This side cover closes a surveying instrument's upright and carries its battery bay and aerial pod. Datum: x outward from the upright's face, y rearward from the vertical axis, z from the tilting axis; mm.

- Upright: 126 x 239 rim, which ends at z 40.5 forward of y -27, where the handle's foot stands; 1.5 foam working at 1; M3 bosses at x -1, (y, z) = (-47, 26), (49, 43), (±48, -154).
- Bay: flange face x 16, y ±46.5, z -144.5 to 9, bonded to the cover; screws at y ±49.6, z -116 and -21.
- Door: y ±42, z -136.8 to 2.5; hinge at x 26.6, z -133. Its latch catches behind the cover. Rain passing its edge must escape.
- Pod: 16.7 wide inside at its mouth, centred at y 15; screws at (15, 26.5), (9, 40.3), (21, 40.3); lead grommet 5, at (15, 33.8).
- Handle's cap: above z 53.5, forward of y -27.
- Load: 0.35 kg battery, jolted to 10 N.
- IP55; 2,000 a year.

A large shell with ribs, bosses and a window suits moulding at this volume. PC-ABS takes knocks, and a 2.3 mm wall carries the 10 N battery load. The sides lean in toward the crown, so the shell leaves its tool.

Four screw bosses reach down to those of the upright. They set the foam's gap at 1 mm. A notch at the top front clears the handle.

A 1.5 mm rib frames the battery bay from its flange to the outer wall. Water that passes the door stays in that frame and runs out through two notches, each 10 mm wide and 4 mm deep, in the window's lower edge. The window is 85 x 142 mm, which leaves 0.5 mm beside the door and 2.1 mm below it for the swing.

A raised spigot, 16.4 mm wide, enters the aerial pod. It takes sideways load and gives the bond a long joint; three screws draw the pod down.

CAD program (build123d, mm):

```python
"""Right cover. Here x counts from the vertical axis and z from the instrument's foot: the upright's face lies at x 70, the tilting axis at z 251."""

import functools
import math
from build123d import *

X = Vector(1, 0, 0)
Z = Vector(0, 0, 1)
PLAN, FRONT, SIDE = Plane.XY, Plane.XZ, Plane.YZ  # corners on them are (x, y), (x, z) and (y, z); FRONT rises toward -y


def rect(u0, u1, v0, v1, radius=0):
    return [(u0, v0, radius), (u1, v0, radius), (u1, v1, radius), (u0, v1, radius)]


def lean(length, degrees=1.0):
    """What a draft adds over a length."""
    return length * math.tan(math.radians(degrees))


SHELL_WALL = 2.3
GASKET_GAP = 1
YOKE_X = 70
NOTCH_Y = -27
NOTCH_Z = 291.5
COVER_SCREWS = [(-47, 277), (49, 294), (-48, 97), (48, 97)]
COVER_X, COVER_EDGE, SEAM_Z = YOKE_X + GASKET_GAP, 7, 304
CROWN = [(94.5, 65), (99, 118, 250), (99, 200, 1500), (95.5, 312, 500), (86.5, 418)]  # covers and handle caps share this outer curve
COVER_SIDE = [(-63.4, 75, 12), (63.4, 75, 12), (63.4, 245, 600), (61.4, 307.4, 17), (20, 314.9, 250), (-54.6, 318.8, 12), (-63.4, 215, 700)]
COVER_LEAN, COVER_CHIN = 2.6, 5  # how far the sides, and the underside besides, lean in toward the crown
COVER_SEAT = 92  # the screw heads' seats
COVER_PAD, COVER_PAD_H = rect(-25, 25, 87, 102, 3), 0.9  # raised under the door
DOOR_WINDOW = [*rect(-42.5, 42.5, 112.1, 254, 2)[:2], *rect(-42.5, 42.5, 112.1, 254, 4.2)[2:]]
HINGE_Z = 118
EAR_Y = (26, 36)
BAY_FRAME = rect(-45, 45, 108, 258.5, 4)
BAY_X = (70, 86, 92.5)
DOOR_DRAINS = [rect(*sorted(side * y for y in EAR_Y), BAY_FRAME[0][1], HINGE_Z, 1) for side in (-1, 1)]  # a notch under each of the bay's two hinge ears lets rain out of the frame round the bay
BAY_SCREWS = [(y, z) for y in (-49.6, 49.6) for z in (135, 230)]
ANTENNA_AT = (104.8, 15)
SHELF = (302.4, 305.6)
POD_SPIGOT, SPIGOT_X, SPIGOT_WALL = rect(ANTENNA_AT[1] - 8.2, ANTENNA_AT[1] + 8.2, 270.5, SHELF[0], 1), 98.5, 1.5
POD_SCREWS, POD_SEAT, POD_LEAD = [(ANTENNA_AT[1] + y, z) for y, z in ((0, 277.5), (-6, 291.3), (6, 291.3))], 93.5, (ANTENNA_AT[1], 284.8)


def corners(points):
    """For each corner (u, v) or (u, v, radius): the corner itself, or the start, middle and end of its arc."""
    out = []
    for k, p in enumerate(points):
        here, radius = Vector(*p[:2]), p[2] if len(p) > 2 else 0
        back, on = ((Vector(*q[:2]) - here).normalized() for q in (points[k - 1], points[(k + 1) % len(points)]))
        half = math.radians(back.get_angle(on)) / 2
        run = radius / math.tan(half)
        out.append((here + back * run, here + (back + on).normalized() * (radius / math.sin(half) - radius), here + on * run) if radius else (here,))
    return out


def face(points, plane=PLAN):
    """A sketch of lines and tangent arcs."""
    edges, marks = [], corners(points)
    for mark, following in zip(marks, marks[1:] + marks[:1]):
        if len(mark) == 3:
            edges.append(Edge.make_three_point_arc(*mark))
        edges.append(Edge.make_line(mark[-1], following[0]))
    return plane.from_local_coords(Face(Wire(edges)))


def inset(points, by):
    """The same outline, drawn further in."""
    flat = [Vector(*p[:2]) for p in points]
    sense = math.copysign(1, sum(a.cross(b).Z for a, b in zip(flat, flat[1:] + flat[:1])))
    out = []
    for k, p in enumerate(points):
        before, after = (flat[k] - flat[k - 1]).normalized(), (flat[(k + 1) % len(flat)] - flat[k]).normalized()
        moved = flat[k] + Z.cross(before + after) * (sense * by / (1 + before.dot(after)))
        radius = p[2] if len(p) > 2 else 0
        out.append((moved.X, moved.Y, radius and max(radius - by * math.copysign(1, sense * before.cross(after).Z), 0.4)))
    return out


def tower(points, levels, plane=PLAN):
    """A drafted body: the outline at each level (height, inset)."""
    return Solid.make_loft([face(inset(points, by), plane.offset(height)).outer_wire() for height, by in levels], ruled=True)


def prism(points, start, end, plane=PLAN):
    return Solid.extrude(face(points, plane.offset(start)), plane.z_dir * (end - start))


def post(tip, out, d, length, draft=1.0):
    """A round boss or core pin, d across at its tip, that reaches back from there and grows by its draft."""
    plane = Plane(Vector(tip), z_dir=-out)
    return Solid.make_cone(d / 2, d / 2 + lean(length, draft), length, plane) if draft else Solid.make_cylinder(d / 2, length, plane)


@functools.cache
def crowned(outline, wall, chin=0):
    """The body of a cover or cap: sides that lean in, the crown, and a round edge between them. With wall, the room inside."""
    top = [(y, z + chin * (z < 100), r) for y, z, r in inset(outline, wall + COVER_LEAN)]
    with BuildPart() as body:
        loft([face(inset(outline, wall), SIDE.offset(COVER_X - bool(wall))), face(top, SIDE.offset(102))], ruled=True)
        extrude(face([(x - wall, *rest) for x, *rest in CROWN] + [(60, CROWN[-1][1]), (60, CROWN[0][1])], FRONT), 80, both=True, mode=Mode.INTERSECT)
        fillet([edge for edge in body.edges() if edge.bounding_box().min.X > 80], COVER_EDGE - wall)
    return body.part


def cover_notch(wall, low):
    return tower(rect(-90, NOTCH_Y + wall, low, 340, 0.5 + wall), [(COVER_X - 2, 0), (104, -lean(35, 0.6))], SIDE)


def screw_well(y, z, seat, foot):
    """A boss from the foot up to the shell with a well for the screw's head, and the holes in it."""
    boss = [post((foot, y, z), -X, 6.8, seat - foot, 0.6), post((seat - 2, y, z), -X, 10.2, 14)]
    return boss, [post((seat, y, z), -X, 6.4, 14, 1.5), post((seat + 0.5, y, z), X, 3.3, seat - foot + 1, 0.55)]


@functools.cache
def cover_shell():
    outline = tuple(COVER_SIDE)
    skin, room = crowned(outline, 0, COVER_CHIN), crowned(outline, SHELL_WALL, COVER_CHIN)
    with BuildPart() as hollow:
        add(room)
        add(cover_notch(SHELL_WALL + 0.3, SEAM_Z - SHELL_WALL - 0.3), mode=Mode.SUBTRACT)
        ribs = [rect(-70, NOTCH_Y + 1, NOTCH_Z - 2.6, NOTCH_Z - 1), rect(NOTCH_Y + 0.9, NOTCH_Y + 2.5, NOTCH_Z - 2.6, SEAM_Z)]
        add([tower(rib, [(COVER_X, 0), (COVER_X + 30, -lean(30, 0.55))], SIDE) for rib in ribs], mode=Mode.SUBTRACT)
        add(tower(rect(-70, 70, 60, 79.5), [(COVER_X, 0), (COVER_X + 30, -lean(30))], SIDE), mode=Mode.SUBTRACT)
    with BuildPart() as cover:
        add(skin)
        add(cover_notch(0, SEAM_Z), mode=Mode.SUBTRACT)
        add(hollow.part, mode=Mode.SUBTRACT)
        for y, z in COVER_SCREWS:
            boss, holes = screw_well(y, z, COVER_SEAT, YOKE_X - 1)
            add([boss[0], boss[1] & under_crown(1)])
            add(holes, mode=Mode.SUBTRACT)
    return cover.part


def under_crown(depth):
    return prism([(x - depth, *rest) for x, *rest in CROWN] + [(60, CROWN[-1][1]), (60, CROWN[0][1])], -80, 80, FRONT)


def door_window():
    """The opening for the door, and the drains in its lower edge."""
    return [tower(outline, [(93, 0), (102, -lean(9))], SIDE) for outline in (DOOR_WINDOW, *DOOR_DRAINS)]


def pod_spigot():
    """A rib that fits the inside of the pod, with a pad for each of its bosses."""
    with BuildPart() as room:
        add(tower(inset(POD_SPIGOT, SPIGOT_WALL), [(SPIGOT_X, 0), (POD_SEAT, lean(5))], SIDE))
        add([post((SPIGOT_X, y, z), X, 5.5, SPIGOT_X - POD_SEAT) for y, z in POD_SCREWS], mode=Mode.SUBTRACT)
    with BuildPart() as spigot:
        add(tower(POD_SPIGOT, [(SPIGOT_X, 0), (POD_SEAT, -lean(5, 1.5))], SIDE))
        add([room.part, under_crown(1)], mode=Mode.SUBTRACT)
    return spigot.part


with BuildPart() as cover:
    add(cover_shell())
    frame = tower(inset(BAY_FRAME, -1.5), [(BAY_X[1], 0), (102, -lean(16, 0.6))], SIDE).fuse(*[post((BAY_X[1], y, z), -X, 6.4, 16, 0.6) for y, z in BAY_SCREWS])
    add((frame - tower(BAY_FRAME, [(BAY_X[1] - 1, 0), (103, lean(18, 0.6))], SIDE)) & under_crown(1))
    add([post((BAY_X[1] + 10, y, z), X, 2.3, 11, 0.5) for y, z in BAY_SCREWS], mode=Mode.SUBTRACT)
    add([post((POD_SEAT, y, z), -X, 5.5, 6) & under_crown(1) for y, z in POD_SCREWS])
    add(pod_spigot())
    add((tower(COVER_PAD, [(92, -lean(8, 10)), (102, lean(2, 10))], SIDE) & under_crown(-COVER_PAD_H)) - under_crown(1.5))
    add(door_window(), mode=Mode.SUBTRACT)
    add([post((101, y, z), X, 2.5, 9, 0) for y, z in POD_SCREWS] + [post((101, *POD_LEAD), X, 5, 8, 0)], mode=Mode.SUBTRACT)

result = cover.part
```
